- Purpose: keeps a robot's equipment tray from sagging when someone leans on it.
- The tray is 2 mm stainless sheet, 624 mm wide outside, with flanges turned down along both sides. Its underside is 618 mm above the floor.
- The stiffener runs across the tray's width, under the sheet. It may stand between spacers, cable openings and nuts that leave 8 mm of length along the vehicle.
- A plastic hood lies below, its top at 580 mm. It must not be touched.
- Load: 200 N in the middle of the width. Sag there should stay below 1 mm.
- It is wiped with cleaner along with the tray.
- 40 a year.

A strip set on edge gives the most stiffness for the 38 mm between tray and hood. I make it 30 mm deep and 4 mm thick, which leaves 8 mm above the hood.

Alone, over its 608 mm length, it sees 200 x 608/4 = 30.4 N m. With a section modulus of 600 mm³ that is 51 MPa, and it sags about 0.5 mm. The sheet welded to it only helps.

It is laser cut from the same 304 as the tray, so the two can be welded and passivated together. A folded channel would be stiffer sideways, but would shut in dirt and take more room between the openings.

At 608 mm it ends 6 mm short of each side flange and so clears the bends' inner radii. The lower corners are rounded by 5 mm; the upper edge is straight and lies flat on the sheet.

The model, in build123d:

```python
"""Tray rib, drawn lying on its side: x runs across the tray from its middle, y is the height above the floor, z the thickness."""

from math import acos, sin, tan
from types import SimpleNamespace
from build123d import *

TRAY = SimpleNamespace(rear=-243, front=535, half=312, top=620, low=584, t=2, ribs=(66, 256), slot=(-180, 50, -280, -222, 28), spacers=[(x, y) for x in (-215, 240) for y in (-282, 282)])
TOWER = SimpleNamespace(t=4, outline=[(315, 618), (315, 668), (240, 968, 12), (82, 1016, 20)], rear=338, steps=[(180, 712), (88, 896), (14, 1003)], rail_z=815,
                        shelf_z=803, yoke_z=655, cable_holes=[(0, 755), (40, 860)], edging=(20, 105), riser_holes=[(0, 32)], foot_holes=[(-70, 10), (70, 10)])


def polygon(points):
    """A flat face through the corners; a third number rounds that corner, or chamfers it if negative."""
    corners, edges = [], []
    for a, b, c in zip(points[-1:] + points[:-1], points, points[1:] + points[:1]):
        p, r = Vector(*b[:2]), b[2] if len(b) > 2 else 0
        u, v = (Vector(*a[:2]) - p).normalized(), (Vector(*c[:2]) - p).normalized()
        half = acos(max(-1, u.dot(v))) / 2
        back = r / tan(half) if r > 0 else -r
        corners.append((p + u * back, p + (u + v).normalized() * (r / sin(half) - r) if r > 0 else None, p + v * back))
    for (start, crown, end), following in zip(corners, corners[1:] + corners[:1]):
        if (end - start).length > 1e-6:
            edges.append(Edge.make_line(start, end) if crown is None else Edge.make_three_point_arc(start, crown, end))
        if (following[0] - end).length > 1e-6:
            edges.append(Edge.make_line(end, following[0]))
    face = Face(Wire(edges))
    return face if face.normal_at().Z > 0 else -face


def pad(faces, start, end, plane=Plane.XY, mode=Mode.ADD):
    """Extrudes flat faces, laid on the plane, between two heights over it."""
    faces = faces if isinstance(faces, list) else [faces]
    extrude([plane.offset(start) * f for f in faces], amount=end - start, dir=plane.z_dir, mode=mode)


half, top = TRAY.half - 4 * TRAY.t, TRAY.top - TRAY.t
with BuildPart() as p:
    pad(polygon([(-half, top - 30, 5), (half, top - 30, 5), (half, top), (-half, top)]), 0, TOWER.t)

result = p.part
```
